- The turning top of a carrier, on which a 1,000 kg rack rests. The rack may bear only on the plate's two ends.
- Datum: the slewing ring's axis and top face. The ring has sixteen M10 threads on a 386 mm circle, the first at 11.25°, and two 8 mm dowels on the same circle at 22.5° and 202.5°, standing 10 proud.
- When down, it stays within the body's 860 × 1,100 mm outline.
- A 3 mm rubber mat is glued on top. Its holes let the ring's screws out.
- A camera at the centre looks up and needs at least 170 mm clear.
- An inductive switch at 115 mm radius and 225° needs one steel target.
- At most 40 kg; sag at the ends up to 6 mm.
- 500 a year.

A rack is steadiest on a wide plate, so I nearly fill the outline: 820 × 1,070 mm with R150 corners. The mass limit rules out steel: a steel plate as stiff would weigh 68 kg, against 34 for 15 mm of 6061-T6 aluminium.

With half the load at each end, 342 mm beyond the screw circle, the full width bends with 4.9 kN × 342 mm, or 55 MPa, and sags about 4 mm. The screws hold only the middle of that width, so I expect nearer 5; to be tested. The stress rises there too: over the middle 386 mm alone it is 116 MPa, and higher at the edges of the screw holes, where the test must also look for cracks, after as many lifts as the carrier makes in its life. The alloy yields at about 240, but repeated loads can crack it well below that.

The outline, a 190 mm camera hole and the counterbores are routed in one clamping on a vacuum table. The counterbores are 9 deep and leave 6 mm under the heads, which end 2 below the mat's top. One dowel has a round hole. Its 0.5 mm lead-in is on the underside, where the dowel enters; on top it would be no help, since the dowel reaches only 10 of the 15 mm. It is cut with a hand countersink, since the router works from above. The other has a slot along the radius, so the pair never binds. An M8 thread holds a steel screw as the switch's target. The plate is powder-coated, with the dowel hole, the slot, the thread, the counterbores and the ring's seat masked: 0.08 mm of coat on each side would close the 8.05 mm slot to 7.89, and coat under the screws would let them lose their grip.

The model, in FreeCAD:

```python
"""Lift plate."""

import math
import FreeCAD as App
import Part
from FreeCAD import Vector

PLATE = (820, 1070)
PLATE_CORNER = 150
PLATE_HOLE = 190
DECK_T = 15
OUTER_CIRCLE, RING_DOWELS = 386, (22.5, 202.5)
DOWEL_SLOT = (12, 8.05)  # along the radius, across it; the second dowel only clocks the plate
PLATE_SCREWS = 16
PLATE_SINK = (17.5, 9)
ZERO_R = 115
ZERO_ANGLE = 225
CLEAR = {3: 3.4, 4: 4.5, 5: 5.5, 6: 6.6, 8: 9, 10: 11}
LEAD_IN = 0.5


def polar(r, angle):
    return r * math.cos(math.radians(angle)), r * math.sin(math.radians(angle))


def circle_of(d, count, start=0):
    return [polar(d / 2, start + 360 * k / count) for k in range(count)]


def make_slot(length, width, height):
    r = width / 2
    c = length / 2 - r
    wire = Part.Wire([
        Part.LineSegment(Vector(-c, -r, 0), Vector(c, -r, 0)).toShape(),
        Part.Arc(Vector(c, -r, 0), Vector(c + r, 0, 0), Vector(c, r, 0)).toShape(),
        Part.LineSegment(Vector(c, r, 0), Vector(-c, r, 0)).toShape(),
        Part.Arc(Vector(-c, r, 0), Vector(-c - r, 0, 0), Vector(-c, -r, 0)).toShape(),
    ])
    return Part.Face(wire).extrude(Vector(0, 0, height))


OUTER_BOLTS = circle_of(OUTER_CIRCLE, PLATE_SCREWS, 180 / PLATE_SCREWS)
OUTER_DOWELS = [polar(OUTER_CIRCLE / 2, a) for a in RING_DOWELS]
ZERO_FLAG_AT = polar(ZERO_R, ZERO_ANGLE)  # over the zero switch when the plate lies along the body
DECK_HOLES = [(*ZERO_FLAG_AT, 8)]


def make_lift_plate():
    width, length = PLATE
    plate = Part.makeBox(width, length, DECK_T, Vector(-width / 2, -length / 2, 0))
    corners = [e for e in plate.Edges if e.BoundBox.ZLength > DECK_T / 2]
    plate = plate.makeFillet(PLATE_CORNER, corners)
    plate = plate.cut(Part.makeCylinder(PLATE_HOLE / 2, DECK_T))

    slot = make_slot(*DOWEL_SLOT, DECK_T)
    slot.Placement = App.Placement(Vector(*OUTER_DOWELS[1], 0), App.Rotation(Vector(0, 0, 1), RING_DOWELS[1]))
    plate = plate.cut(slot)

    for x, y, d in DECK_HOLES:
        plate = plate.cut(Part.makeCylinder(d / 2, DECK_T, Vector(x, y, 0)))

    # lead-in on the underside, where the dowel enters
    x, y = OUTER_DOWELS[0]
    lead_in = Part.makeCone(4 + LEAD_IN, 4, LEAD_IN, Vector(x, y, 0))
    dowel = Part.makeCylinder(4, DECK_T - LEAD_IN, Vector(x, y, LEAD_IN))
    plate = plate.cut(lead_in.fuse(dowel))

    sink_d, sink_depth = PLATE_SINK
    for x, y in OUTER_BOLTS:
        plate = plate.cut(Part.makeCylinder(sink_d / 2, sink_depth, Vector(x, y, DECK_T - sink_depth)))
        plate = plate.cut(Part.makeCylinder(CLEAR[10] / 2, DECK_T, Vector(x, y, 0)))
    return plate.removeSplitter()


result = make_lift_plate()
Part.show(result)
```
